When a varistor wears out, its own heat must cut it off the mains. This part is the live link that lets go. Heights run from a plastic wall's face, distances from the centre of the varistor's contact tab.

- Tab: 5 mm along the link, 8 mm across. Solder melting at 138 °C covers it, level with the wall.
- Supply blade: square to the wall, near face at 19.5 mm, 5 mm high and over 9 mm wide.
- Insulating shield: 1.2 mm thick, sliding 0.1 mm above the wall, between it and the link. Its edge, bevelled at 35°, waits at 3.9 mm and pushes toward the tab with 2 N. The link holds it back.
- Once the solder melts, the link must clear the shield's path unaided, even after years at 70 °C.
- A 50 kA (8/20) surge, 35,000 A²s, mustn't melt the solder.
- 400,000 a year.

The link has to be a conductor and a spring that keeps its tension for years. Beryllium copper with 48% of copper's conductivity does both. It is blanked, formed on a multi-slide and tinned.

**Section.** 9 x 0.3 mm covers the tab's width. A surge warms it by 35,000 x 0.000036 / (2.7² x 0.00345) = 50 K, so from 70 °C it stays below 138 °C.

**Spring.** The root is bent 5.5° (0.096 rad) further than it sits. Soldered down, the strip carries about 2 x 138,000 x 0.3 x 0.096 / 17 = 470 MPa, at which plain copper would yield. Released, its tip rises 2.1 mm, and the foot clears the shield by about 0.3 mm.

**Shape.** The foot lies on the solder. A 35° ramp meets the shield's bevel and holds it back. Beyond the ramp, the strip runs 0.4 mm above the shield. Its end turns up along the blade, and is soldered there with tin-silver, which stays solid at 138 °C. Bends have an inner radius of two thicknesses.

CAD program (FreeCAD, mm):

```python
"""Disconnect strip. Drawn as soldered down. Its root is bent 5.5 degrees further, so it springs clear of the shield by itself.

Heights run along x, from the wall's face at x = WEB. The tab's centre is at y = TAB_Y, and the blade lies toward +y.
"""

import FreeCAD as App
import Part
from FreeCAD import Vector
from math import radians, tan

WEB = 1.2
LINE_Y = 14.5
BLADE_T = 1
STEM_W = 5
TAB = (5, 8)
TAB_Y = -5.5
STRIP_T = 0.3
STRIP_W = 9
STRIP_R = 0.6
STRIP_RISE = 1.7
RAMP = 35
ROOT_Y = LINE_Y - (BLADE_T + STRIP_T) / 2
FOOT_X, KNEE_Y, RAMP_RUN = WEB + STRIP_T / 2, TAB_Y + TAB[0] / 2 + 0.5, 1 / tan(radians(RAMP))
STRIP_PATH = [(FOOT_X, TAB_Y - TAB[0] / 2), (FOOT_X, KNEE_Y), (FOOT_X + STRIP_RISE, KNEE_Y + STRIP_RISE * RAMP_RUN),
              (FOOT_X + STRIP_RISE, ROOT_Y), (WEB + STEM_W, ROOT_Y)]
path = STRIP_PATH
thickness = STRIP_T
radius = STRIP_R
width = STRIP_W


def left(direction):
    """The direction turned 90 degrees to the left."""
    return Vector(-direction.y, direction.x, 0)


def strip_side(points, offset, bend):
    """One side of the strip, offset to the left of a path with bends of radius bend: its edges, start and end."""
    edges = []
    first = points[0] + left((points[1] - points[0]).normalize()) * offset
    start = first
    for before, corner, after in zip(points, points[1:], points[2:]):
        u = (corner - before).normalize()
        v = (after - corner).normalize()
        turn = 1 if u.cross(v).z > 0 else -1
        centre = corner - u * (bend * tan(u.getAngle(v) / 2)) + left(u) * (turn * bend)
        r = bend - turn * offset
        arc_start = centre - left(u) * (turn * r)
        arc_mid = centre + (corner - centre).normalize() * r
        arc_end = centre - left(v) * (turn * r)
        edges.append(Part.LineSegment(start, arc_start).toShape())
        edges.append(Part.Arc(arc_start, arc_mid, arc_end).toShape())
        start = arc_end
    last = points[-1] + left((points[-1] - points[-2]).normalize()) * offset
    edges.append(Part.LineSegment(start, last).toShape())
    return edges, first, last


points = [Vector(x, y, -width / 2) for x, y in path]
side_a, start_a, end_a = strip_side(points, thickness / 2, radius + thickness / 2)
side_b, start_b, end_b = strip_side(points, -thickness / 2, radius + thickness / 2)
ends = [Part.LineSegment(start_a, start_b).toShape(), Part.LineSegment(end_a, end_b).toShape()]
outline = Part.Wire(Part.sortEdges(side_a + side_b + ends)[0])
strip = Part.Face(outline).extrude(Vector(0, 0, width))

result = strip
Part.show(result)
```
